- Holds a second group of instruments on top of a machine's control console.
- Datum: middle of its width, at the console's roof; x right, z up.
- Front cut-outs: display 142 x 84 mm at (-39.5, 90); counter 45 x 45 at (101.5, 112); speed meter 45 x 22 at (104.5, 48); two 22.3 mm lamps at (-102.5, 25) and (23.5, 25). Bodies reach up to 70 mm back.
- Rear: a G1/4 signal socket at (92.5, 40).
- The roof has a 40 mm cable hole in the middle, and holes for four M5 screws from below, at ±110 across and ±45 in depth.
- A separate hood covers sides and top, with four M4 screws from above at ±125 and ±92. It is 2 mm sheet, 281 mm wide and 146 mm high inside, and 210 mm deep, flush with the front and rear.
- Room: x from -157 to 175, depth 220 mm.
- Load: instruments under 1 kg, pressed by fingers. Splashes.
- 40 a year.

Front, floor and rear carry everything, so one sheet bent to a U makes all three, with no welds. Sides and top stay open for wiring until the hood goes on.

I take 2 mm DC01, laser-cut with all its openings, then folded and powder-coated. It is 280.4 mm wide, 210 mm deep and 146 mm high. The width leaves 13 mm beside the speed meter's cut-out, the outermost. The depth leaves ample room behind the deepest instrument for wires and the socket.

The front and rear walls end in 21 mm lips turned inward. They stiffen the free edges against fingers on the keys, and give the hood's M4 screws something to hold.

Threads are tapped straight into the sheet: four M5 in the floor, four M4 in the lips. That is under three turns each, enough for this light box but easily stripped, so the screws must be tightened gently.

The lips lie against the hood's top, whose bends have a 2 mm inside radius. To clear them, the lips and their own bends are only 277 mm wide. At that width all the way down, a 2 mm slit would stay open at each side of the front and rear walls, over their whole height, and let splashes in to the wiring. So the floor and the walls are 280.4 mm wide up to the lips' bends, cut in the same blank. That leaves 0.3 mm at each side in the hood, enough for the powder coat on both parts.

Those 0.3 mm stay open, and so does a hole of up to 2 x 4 mm at each top corner of both walls, beside the lips' bends. Once the hood is screwed on, a bead of polyurethane sealant along its front and rear edges closes them all. It must be cut to take the hood off, and renewed afterwards.

The part in OpenSCAD (millimetres):

```openscad
// Counter chassis.
// Origin: the middle of the console's front plate; x right, y up, z toward the operator.
// The brief's datum lies at x = -32.5, y = 160, and its z is y here.

$fn = 96;
eps = 0.1;

CONSOLE_H = 320;
CONSOLE_T = 2;
COUNTER_BOX_X = [-175, 110];
COUNTER_BOX_TOP = 308;
COUNTER_BOX_DEPTH = [8, 218];
HOOD_PLAY = 0.3;  // between the walls and the hood, at each side

// diameter, pitch, length
COUNTER_BOX_SCREWS = [5, 0.8, 8];
HOOD_SCREWS = [4, 0.7, 8];

CONTROL_HOLE = 22.3;  // IEC 60947-5-1 holes
LAMPS = [[-135, 185], [-9, 185]];
SOCKET_AT = [60, 200];

// cut-out
DISPLAY = [142, 84];
METER = [45, 45];
TACHO = [45, 22];
DISPLAY_AT = [-72, 250];
METER_AT = [69, 272];
TACHO_AT = [72, 208];

front = COUNTER_BOX_DEPTH[0];
back = COUNTER_BOX_DEPTH[1];
low = CONSOLE_H / 2;
high = COUNTER_BOX_TOP - CONSOLE_T;
lip = 21;

function pair(half, middle = 0) = [middle - half, middle + half];
function tapped_depth(screws) = screws[2] + round(3.5 * screws[1] + 0.4);

module rectangle(xs, ys, r) {
    translate([xs[0] + r, ys[0] + r])
        offset(r = r)
            square([xs[1] - xs[0] - 2 * r, ys[1] - ys[0] - 2 * r]);
}

// The section of the bent sheet: x into the machine, y up
module folded(t) {
    difference() {
        rectangle([front, back], [low, high], 2 * t);
        rectangle([front + t, back - t], [low + t, high - t], t);
        translate([front + lip, high - 2 * t])
            square([back - front - 2 * lip, 3 * t]);
    }
}

// The middle of the box's floor, z up into the box
module counter_floor() {
    translate([(COUNTER_BOX_X[0] + COUNTER_BOX_X[1]) / 2, low, -(front + back) / 2])
        rotate([-90, 0, 0])
            children();
}

module disc(d, z0, z1) {
    translate([0, 0, z0])
        cylinder(d = d, h = z1 - z0);
}

module tap(screws, xs, ys, z0) {
    for (x = xs, y = ys)
        translate([x, y, 0])
            disc(screws[0], z0, z0 + tapped_depth(screws));
}

module instrument_holes() {
    translate([0, 0, -front - CONSOLE_T - eps])
        linear_extrude(CONSOLE_T + 2 * eps) {
            for (p = LAMPS)
                translate(p) circle(d = CONTROL_HOLE);
            for (cut = [[DISPLAY, DISPLAY_AT], [METER, METER_AT], [TACHO, TACHO_AT]])
                translate(cut[1])
                    square(cut[0] + [0.3, 0.3], center = true);
        }
}

module chassis() {
    difference() {
        translate([COUNTER_BOX_X[0] + CONSOLE_T + HOOD_PLAY, 0, 0])
            rotate([0, 90, 0])
                linear_extrude(COUNTER_BOX_X[1] - COUNTER_BOX_X[0] - 2 * (CONSOLE_T + HOOD_PLAY))
                    folded(CONSOLE_T);

        // The lips and their bends are narrower, to clear the hood's bends
        for (x = [COUNTER_BOX_X[0], COUNTER_BOX_X[1] - 2 * CONSOLE_T])
            translate([x, high - 2 * CONSOLE_T, -back - eps])
                cube([2 * CONSOLE_T, 2 * CONSOLE_T + eps, back - front + 2 * eps]);

        instrument_holes();
        counter_floor() {
            tap(COUNTER_BOX_SCREWS, pair(110), pair(45), -CONSOLE_T);
            tap(HOOD_SCREWS, pair(125), pair(92),
                COUNTER_BOX_TOP - low - tapped_depth(HOOD_SCREWS));
            disc(40, -eps, CONSOLE_T + eps);
        }
        translate(SOCKET_AT)
            disc(13.5, -back - eps, -back + CONSOLE_T + eps);
    }
}

chassis();
```
